A hollow steel beam that carries three circuit-breaker poles stands on two bolted seats, and each seat needs two stiffeners, 140 mm apart, to lead its bolt forces into the beam's side walls; 1200 are wanted a year. Measured from the seat's underside and the beam's centre line, the seat is 240 mm wide with its top at 12.7 mm, the beam's inturned lips lie beside it with their tops at 3.04 mm, and the walls' inner faces stand at ±162 mm, with an inside bend of 6 mm between lip and wall. When the lines pull on all poles, each stiffener takes up to 27 kN upward 80 mm to one side of the centre and 27 kN downward 80 mm to the other, outdoors, and everything round it is weldable mild steel.

The two forces make a couple that the walls must hold: 27 kN x 160 / 324 = 13.3 kN at each wall. The bending peaks at the bolts, 13.3 kN x 82 mm = 1.09 kN m.

I use an upright plate of S235, 7.94 mm thick, from wall to wall, with its top 100 mm above the seat's underside. Over the seat 87.3 mm of height remains, which gives 108 MPa. That is less than half the steel's yield strength.

The lower edge is stepped to stand on the seat and on both lips, so it can be welded to all three. Its two lower corners are rounded to 12 mm, which clears the beam's 6 mm bend. It is a flat profile, so laser cutting makes it complete and the steps locate it for welding.

The part in FreeCAD (millimetres):

```python
"""Leg rib. It stands on the seat and both lips, from wall to wall; the origin is under the seat."""

import FreeCAD as App
import Part
from FreeCAD import Vector

BEAM_W = 330
BEAM_T = 3.04
BEAM_LIP = 45
BEAM_IN = BEAM_W / 2 - BEAM_T
LEG_SEAT_T = 12.7
LEG_RIB_T = 7.94
LEG_RIB_H = 100

half = BEAM_W / 2 - BEAM_LIP
rib = Part.makeBox(2 * BEAM_IN, LEG_RIB_H - BEAM_T, LEG_RIB_T, Vector(-BEAM_IN, BEAM_T, -LEG_RIB_T / 2))
corners = [e for e in rib.Edges
           if abs(e.CenterOfMass.x) > BEAM_IN - 0.01 and e.CenterOfMass.y < BEAM_T + 0.01]
rib = rib.makeFillet(12, corners)
seat = Part.makeBox(2 * half, LEG_SEAT_T, LEG_RIB_T, Vector(-half, 0, -LEG_RIB_T / 2))

result = rib.cut(seat)
Part.show(result)
```
